Background: a cabinet door's handle turns a spindle that passes through the door to a latch cam. This part carries the spindle and clamps the handle's front plate to the door.

Measured from the door's inner face, along the spindle:

- Door: 1.5 thick, with a 16.5 hole.
- Front plate: 7 thick, outside the door, threaded M16 x 1.
- Spindle: 11.94 in diameter. Its collar, 14.6 x 1.5, must lie flush in the plate's outer face.
- Cam: front face 33.5 inside, 6 thick. A spring washer needs 0.6 in front of it.
- A 150 N push on the lever against its closed stop puts about 1.3 kN sideways on the cam.
- It turns by hand, unlubricated.
- 600 a year.

The part is a bearing and a nut in one, so I turn it from 19 mm hexagon bar in free-cutting brass. The steel spindle runs in it without grease, and the hexagon takes a spanner from inside the door.

The hexagonal body is 32.9 long, which leaves the washer its 0.6. The nose is 7 long: 1.5 of plain 14.4 neck through the door, then 5.5 of M16 x 1 thread. It ends 1.5 below the plate's face, where the collar sits. The bore is 12, so the spindle has 0.06 of play.

The neck is the weak spot. The cam's 1.3 kN acts 36.5 from it, or 47 N m. On the neck's 152 mm³ alone that is about 310 MPa, close to the brass's yield. The shoulder pressing on the door relieves it, by an amount that a test must show.

The part in FreeCAD (millimetres):

```python
"""Barrel."""

import math

import FreeCAD as App
import Part
from FreeCAD import Vector

SKIN = 1.5
ESCUTCHEON_T = 7
WAVE = (18, 12.3, 0.6)  # the fitted wave washer, which a pull on the lever presses flat; its drag keeps the handle where it is left
BARREL_THREAD = 16
BARREL_AF = 19
SPINDLE_D = 12
COLLAR_T = 1.5
CAM_Y = 35

BARREL_NOSE, BARREL_L = ESCUTCHEON_T + SKIN - COLLAR_T, CAM_Y - SKIN - WAVE[2]

neck = Part.makeCylinder((BARREL_THREAD - 1.6) / 2, SKIN)
thread = Part.makeCylinder(BARREL_THREAD / 2, BARREL_NOSE - SKIN, Vector(0, 0, SKIN))
rim = [e for e in thread.Edges if e.CenterOfMass.z > BARREL_NOSE - 0.01]
nose = neck.fuse(thread.makeChamfer(0.7, rim))

hex_r = BARREL_AF / math.cos(math.pi / 6) / 2
corners = [
    Vector(hex_r * math.cos(i * math.pi / 3), hex_r * math.sin(i * math.pi / 3), 0)
    for i in range(6)
]
hexagon = Part.Face(Part.makePolygon(corners + corners[:1]))
bore = Part.makeCylinder(SPINDLE_D / 2, BARREL_L + BARREL_NOSE + 2, Vector(0, 0, -BARREL_L - 1))

barrel = hexagon.extrude(Vector(0, 0, -BARREL_L)).fuse(nose).cut(bore).removeSplitter()

result = barrel
Part.show(result)
```
